A servo in the right tail panel of a survey aircraft has to come out through the lower skin together with its cover and its plug. From the point where the servo's shaft meets the plane of its arm, the recess runs 28.8 mm forward, 17.3 aft, 31.8 inboard and 15.3 outboard. Its flat floor lies 6 mm under the shaft's axis, from 1 mm inside the curved skin at the middle of the inboard edge to 0.6 mm outside it at the front outboard corner, with pilot holes for 2.2 mm screws at 25.6 forward and 14.1 aft, each 28.5 inboard and 12 outboard. The servo's case is 23.5 x 12 mm, its ears span 32.5 mm with screws 28 mm apart and rest 11.5 mm inboard of the arm, which is 14 mm long, swings 27 degrees each way and pushes with 27 N when stalled; its lead ends in a plug, which sits in an extension lead's socket of 10 x 4.2 x 16 mm. Thirty are needed a year.

Cover, servo bracket and plug holder are one PA12 print, made flat and painted. Thirty a year would not pay for a mould with these clips.

The plate is 1.2 mm thick and fills the recess with 0.3 mm all round. It is flat and the skin is curved, so it is not flush: it stands 0.2 mm proud at the middle of the inboard edge and 1.8 mm at the front outboard corner. That step costs some drag; a flush plate would need the skin's curve, a recess that follows it, and more room for the servo: the case lies on the flat plate, and a curved one as thick would reach about 0.6 mm into it. Two posts, 8 mm deep along the shaft, stand under the servo's ears. The screws enter them along the shaft's direction, so the servo lies flat in the thin panel with its shaft parallel to the plate. Each post clears the case by 0.3 mm.

The arm passes through a slot of 20 x 3 mm. At 27 degrees its flank reaches about 7 mm from the middle at the outer face, so it clears the slot's ends.

Two sprung arms, 1 mm thick with 0.6 mm barbs, snap over the socket, and stops hold its ends. The plug therefore comes out with the servo.

The model, in CadQuery:

```python
"""Ruddervator servo cover right.

The origin lies on the outer face, 7.2 mm under the point where the shaft meets the arm's plane. X points forward, Y inboard and Z into the panel.
"""

import cadquery as cq

GLUE = 0.1  # the socket's play in its clip
PLAY = 0.3  # of the socket between its stops
EXTENSION = (10, 4.2, 16)  # socket of a servo's extension lead
COVER_T = 1.2
CASE, UP, DOWN, EARS, HOLES, AXIS = (23.5, 12), 5, 17, 32.5, 28, 6  # ruddervator servo
COLLAR_H, ARM_T, ARM_GAP = 3, 1.5, 3.5
CLIP_X, CLIP_Y, CLIP_Z, CLIP_T, BARB, CLIP_LENGTH = 4.5, 7.6, 7, 1, 0.6, 10  # holds the extension socket on the cover, so that the plug comes out with the servo

MIDDLE = CASE[0] / 2 - AXIS  # of the case, ahead of the shaft
EAR_Y = -(ARM_GAP + COLLAR_H + UP)  # underside of the ears, from the arm's plane
BAY_Y = (EAR_Y - DOWN - 3, 15)
SHAFT_Z = COVER_T + CASE[1] / 2


def servo_cover():
    width = BAY_Y[1] - BAY_Y[0]
    cover = (
        cq.Workplane("XY", origin=(MIDDLE, sum(BAY_Y) / 2, 0))
        .rect(EARS + 13, width)
        .extrude(COVER_T)
        .edges("|Z")
        .fillet(2.5)
        .faces(">Z")
        .workplane()
        .rarray(EARS + 2 * 3.6, width - 2 * 3, 2, 2)
        .hole(2 * 1.2)
    )
    arm_slot = cq.Workplane("XY").rect(20, ARM_T + 1.5).extrude(COVER_T).edges("|Z").fillet(1)
    cover = cover.cut(arm_slot)

    # a post under each ear
    posts = (
        cq.Workplane("XY", origin=(MIDDLE, EAR_Y - 4, 0))
        .rarray((CASE[0] + EARS) / 2 + 2 * 0.3, 1, 2, 1)
        .rect((EARS - CASE[0]) / 2, 8)
        .extrude(SHAFT_Z + 3)
    )
    pegs = (
        cq.Workplane("XZ", origin=(MIDDLE, EAR_Y + 1, SHAFT_Z))
        .rarray(HOLES, 1, 2, 1)
        .circle(1.7 / 2)
        .extrude(10)
    )
    cover = cover.union(posts).cut(pegs)

    inner, floor, top = EXTENSION[1] / 2 + GLUE, CLIP_Z - EXTENSION[0] / 2, CLIP_Z + EXTENSION[0] / 2 + GLUE
    arm = [
        (inner + CLIP_T, 0),
        (inner + CLIP_T, top + 1.4),
        (inner + 0.1, top + 1.4),
        (inner - GLUE - BARB, top + 0.4),
        (inner - GLUE - BARB, top),
        (inner, top),
        (inner, floor),
    ]
    clip = (
        cq.Workplane("YZ", origin=(MIDDLE + CLIP_X, CLIP_Y, 0))
        .polyline(arm + [(-y, z) for y, z in reversed(arm)])
        .close()
        .extrude(CLIP_LENGTH / 2, both=True)
    )
    # stops at the socket's ends
    stops = (
        cq.Workplane("XY", origin=(MIDDLE + CLIP_X, CLIP_Y, 0))
        .rarray(EXTENSION[2] + PLAY + CLIP_T, 1, 2, 1)
        .rect(CLIP_T, EXTENSION[1])
        .extrude(floor + 0.8)
    )
    return cover.union(clip).union(stops)


result = servo_cover().mirror("XZ")
```
